In a spot welding gun, a live aluminium spacer is clamped against an earthed aluminium side plate. Design what keeps them apart.

- Datum: centre of the lower front dowel, x to the rear, z up.
- Four 16 mm steel dowels cross the joint at x = 0 and 86, z = 0 and 66. Screws inside them press the joint with 8 kN each. In the side plate, flanged insulating sleeves, 19 mm outside, keep dowels and screws off the metal.
- The spacer covers x = -22 to 104 and z = -13 to 95; its upper front corner is cut from (-22, 73) to (0, 95). On every second spacer, a plastic hose clamp on the rear end comes within 2 mm of the side plate.
- The side plate's front edge is at x = -17; its upper front corner is cut from (-17, 73) to (10, 100). It runs on past the spacer at the rear, and has a 72 mm hole centred on (45, 41).
- The dowels carry all the shear.
- 12 V across the joint, near cooling water and weld spatter.
- The spacer is milled to suit your thickness, up to 5 mm.
- 400 a year.

The sheet is only squeezed across its thickness, so flat phenolic laminate will do. It is faced to 3 mm, because its thickness adds to the width of the clamped stack, and routed to outline, which needs no tooling.

It measures 123 x 111. It stands 1 mm beyond the spacer below and 2 mm above, so that dirt has further to bridge. In front, where the spacer runs on past the plate, it stands 2 mm beyond the plate's edge and cut corner, which puts its front edge at x = -19. If it ended flush with the plate, only the sheet's own 3 mm would part live from earthed metal, and a bead of spatter can bridge that.

The dowel holes are 16.5, a quarter millimetre clear all round, so the laminate never takes the shear. The plate's 72 mm hole is not repeated, as its rim would then be only 3 mm from the bare spacer; the sheet covers the spacer there. About 7,600 mm² are pressed between spacer and plate, and 32 kN on that is 4.2 MPa.

At the rear the sheet ends flush with the spacer, at x = 104, because the hose clamp leaves only 2 mm beside the plate and a 3 mm lip would run into it. So only the sheet's own 3 mm parts live from earthed metal at this edge, and a bead of spatter can still bridge them. The spacer's designer is asked to move the clamp 2 mm away from the plate; only then can the rear edge move out 2 mm too.

The part in OpenSCAD (millimetres):

```openscad
// Support insulator.
//
// Drawn flat: x to the rear, y up, z across the thickness. The lower front dowel is at (-10, 70).

$fn = 96;
eps = 0.01;

function unit(v) = v / norm(v);

function grid(us, vs) = [for (u = us, v = vs) [u, v]];

// Centre of the arc that rounds corner p, between the corners before and after it
function arc_centre(before, p, after, r) =
    let (back = unit(before - p), on = unit(after - p))
    p + (back + on) * r / abs(cross(back, on));

// A convex face through corners [x, y, radius]
module outline(corners) {
    n = len(corners);
    points = [for (c = corners) [c[0], c[1]]];
    hull()
        for (k = [0 : n - 1])
            translate(arc_centre(points[(k + n - 1) % n], points[k], points[(k + 1) % n], corners[k][2]))
                circle(r = corners[k][2]);
}

SUPPORT_BOLTS = grid([-10, 76], [70, 136]);
SUPPORT_XS = [-32, 94];
SUPPORT_ZS = [57, 165];
SHEAR_DOWEL_D = 16;
INSULATOR_T = 3;
// Stands beyond the side plate in front, and beyond the spacer below and above; flush with the spacer at the rear, to clear the hose clamp
INSULATOR_OUTLINE = [
    [-29, SUPPORT_ZS[0] - 1, 1],
    [SUPPORT_XS[1], SUPPORT_ZS[0] - 1, 10],
    [SUPPORT_XS[1], SUPPORT_ZS[1] + 2, 3],
    [-6, SUPPORT_ZS[1] + 2, 3],
    [-29, 144, 3]
];

difference() {
    linear_extrude(INSULATOR_T)
        outline(INSULATOR_OUTLINE);
    for (p = SUPPORT_BOLTS)
        translate([p[0], p[1], -eps])
            cylinder(d = SHEAR_DOWEL_D + 0.5, h = INSULATOR_T + 2 * eps);
}
```
